On the launch cradle, a leaning post on each side carries a fork that pushes the aircraft. You are designing the lower strut that steadies the right-hand post.

Take as datum the centre of the strut's foot plate. The plate stands square to the rail, faces rearwards, and is 32 mm wide and 36 mm high. The other end meets the front face of the post, a 40 mm aluminium 6061 box. The meeting point is 375 mm behind the datum, 68.5 mm further outboard and 217 mm higher. That face looks forwards and 14.8° upwards.

The fork is pushed back with 1,050 N. If this strut alone held the post, it would see 3.7 kN of pull; allow the same in push for the arrest. The cradle is thrown at 9 g, so mass matters. Salt spray. Up to 60 a year.

This is a straight member with an axial load, so a sawn length of box section is enough. I choose 25 × 25 × 2 mm in 6061-T6, which welds to the post.

Its length between the faces is √(375² + 68.5² + 217²) = 439 mm. The section has 184 mm², so 3.7 kN gives 20 MPa, low even for metal softened by welding. In push, a pin-ended strut of this size has an Euler load of about 58 kN, so it will not buckle. The section could be smaller for strength, but 25 mm gives the welds a useful length and still lands inside the foot plate and the post's face.

All the shape is in the ends. The upper one is sawn with the blade tilted 45° and the lower one 30°, both with the saw's table turned 9° for the outward splay. They then lie flat on their faces, and the welder has no gap to fill.

The part in CadQuery (millimetres):

```python
"""Arm brace right. The origin is the middle of its upper end, on the post's face; z runs down its axis to the foot plate."""

import cadquery as cq

DATUM = (1241, 0, 1785)
CLIMB = 20
RAIL_HEIGHT, RAIL_SLOPE = 627, 11
AIR = cq.Location(DATUM, (0, 1, 0), -CLIMB)
RAIL = cq.Location((0, 0, RAIL_HEIGHT), (0, 1, 0), -RAIL_SLOPE)
BOOM_Y = 377
BOOM_Z = 11
LAUNCH_PIN_X = -1778
CHORD = (40, 40, 2)
WEB = (25, 25, 2)
ARM_FOOT = (-195, 220, 100)
ARM_HEAD = (12, -12)
ARM_BRACE_Z = 288
ARM_BRACE_FOOT = (150, 216, 76)
FORK_DEPTH = 100
FORK_BRIDGE = (56, 10)

FORWARD, SIDEWAYS = cq.Vector(1, 0, 0), cq.Vector(0, 1, 0)
SOFT_CORNER = 1  # of an aluminium box; a steel one has twice its wall

HALF = CHORD[0] / 2
FORK_AT = cq.Vector((RAIL.inverse * AIR * cq.Location((LAUNCH_PIN_X, BOOM_Y, BOOM_Z))).toTuple()[0])

# The post's axis, and its face towards the brace
post_foot = cq.Vector(*ARM_FOOT)
post_run = FORK_AT + cq.Vector(*ARM_HEAD, -FORK_DEPTH - FORK_BRIDGE[1]) - post_foot
ARM_FACE = SIDEWAYS.cross(post_run).normalized()

# The brace's axis, from the post's face to the foot plate
start = post_foot + post_run * ((ARM_BRACE_Z - post_foot.z) / post_run.z) + ARM_FACE * HALF
run = cq.Vector(*ARM_BRACE_FOOT) - start
length = run.Length
frame = cq.Plane(origin=start, xDir=SIDEWAYS.cross(run), normal=run)


def end_plane(z, face):
    """The plane of a sawn end at z, fitted to a face with this normal; it looks up the brace's axis."""
    rise = face.dot(frame.zDir)
    normal = cq.Vector(face.dot(frame.xDir) / rise, face.dot(frame.yDir) / rise, 1)
    return cq.Plane(origin=(0, 0, z), normal=normal)


width, depth, wall = WEB
spare = 2 * width
waste = 8 * width

brace = (
    cq.Workplane("XY")
    .workplane(offset=-spare)
    .rect(width, depth)
    .extrude(length + 2 * spare)
    .edges("|Z")
    .fillet(SOFT_CORNER)
)
bore = (
    cq.Workplane("XY")
    .workplane(offset=-spare)
    .rect(width - 2 * wall, depth - 2 * wall)
    .extrude(length + 2 * spare)
)
upper_waste = cq.Workplane(end_plane(0, ARM_FACE)).rect(waste, waste).extrude(-waste)
lower_waste = cq.Workplane(end_plane(length, FORWARD)).rect(waste, waste).extrude(waste)

result = brace.cut(bore).cut(upper_waste).cut(lower_waste).mirror("XZ")
```
